At the rear of each rubber track an idler turns the track round and holds it tight. It turns freely on a fixed axle between two fork cheeks, 126 mm apart.

- The loop's length puts the track's inner face 102 mm from the axle.
- Two rows of guide horns on the track leave 30 mm between them. The idler runs in that gap, centred. In the same gap the track has a window for the sprocket's teeth every 72 mm, 26 wide and 40 long.
- Bearings: two 6205 (25 × 52 × 15). Outside each sits a cassette seal, 52 outside and 10 wide.
- The spring behind the fork presses with 7.7 kN, and with 19.3 kN when a stone drives the idler fully back.
- Speed about 110 rpm, in mud, grit and water.

We build 300 machines a year with two idlers each.

Ductile iron takes the knocks of stones and wears well against the track. At 600 a year a sand casting round a core comes close to shape, and turning from both sides finishes rim and seats.

The rim is 204 mm across and 24 wide, which leaves 3 mm to the horns on each side. Sharp outer edges would cut into the track and the roots of its horns, so each has a 1 mm radius, which leaves 22 mm flat. The track's windows are wider than the rim, so it bears only on the 32 mm between them in every 72. At 19.3 kN it presses there with 19,300 / (204 × 22 × 32/72) = 9.7 MPa, and at the spring's usual 7.7 kN with 3.9 MPa. It is 17 mm thick.

The hub is 120 wide, 3 mm clear of each cheek, so the bearings sit as far apart as the fork allows and resist tilting when a horn pushes sideways. At 76 mm across it has 12 mm of wall round the seats. Each seat is 25 deep for bearing and seal, 0.02 under 52 for a press fit, with a 1 mm lead-in. The bore narrows to 46 between them and gives each bearing its shoulder.

A plain 14 mm web joins hub and rim, with 8 mm radii at the hub.

The part in FreeCAD (millimetres):

```python
"""Idler."""

import math

import FreeCAD as App
import Part
from FreeCAD import Vector

PRESS = 0.02
ROLLER_W = 120
IDLER_D = 204
IDLER_RIM = 24
IDLER_HUB = 76
IDLER_WEB = [(IDLER_HUB / 2 + 2, 7, 8), (IDLER_D / 2 - 22, 7, 4), (IDLER_D / 2 - 17, IDLER_RIM / 2, 3)]
WHEEL_BORE = 52
WHEEL_NECK = 46
BEARING_W = 15
SEAL_W = 10
BEARING_SEAT = ROLLER_W / 2 - SEAL_W - BEARING_W


def outline(*corners):
    """A face in the XZ plane through corners (u, v), or (u, v, radius) where they are rounded."""
    points = [Vector(c[0], 0, c[1]) for c in corners]
    bends = []  # the start, middle and end of each corner
    for i, corner in enumerate(corners):
        p = points[i]
        if len(corner) < 3:
            bends.append((p, p, p))
            continue
        radius = corner[2]
        back = (points[i - 1] - p).normalize()
        ahead = (points[(i + 1) % len(points)] - p).normalize()
        half_angle = back.getAngle(ahead) / 2
        setback = radius / math.tan(half_angle)
        middle = p + (back + ahead).normalize() * (radius / math.sin(half_angle) - radius)
        bends.append((p + back * setback, middle, p + ahead * setback))
    edges = []
    for i, (start, middle, end) in enumerate(bends):
        edges.append(Part.LineSegment(bends[i - 1][2], start).toShape())
        if len(corners[i]) > 2:
            edges.append(Part.Arc(start, middle, end).toShape())
    return Part.Face(Part.Wire(edges))


def symmetric(half):
    """The outline of these corners and of their mirror image in the u axis."""
    return outline(*half, *[(u, -v, *radius) for u, v, *radius in half[::-1]])


def wheel_bore():
    """Feature: two seats for bearing and seal, each with its lead-in and shoulder."""
    seat, end = (WHEEL_BORE - PRESS) / 2, ROLLER_W / 2
    half = [(WHEEL_NECK / 2, BEARING_SEAT), (seat, BEARING_SEAT), (seat, end - 1), (seat + 1, end), (0, end)]
    return symmetric(half).revolve(Vector(0, 0, 0), Vector(0, 0, 1), 360)


r, hub, rim = IDLER_D / 2, IDLER_HUB / 2, IDLER_RIM / 2
# the rim's edges are rounded to spare the track
profile = symmetric([(0, ROLLER_W / 2), (hub, ROLLER_W / 2), *IDLER_WEB, (r, rim, 1)])
idler = profile.revolve(Vector(0, 0, 0), Vector(0, 0, 1), 360)
idler = idler.cut(wheel_bore())

result = idler
Part.show(result)
```
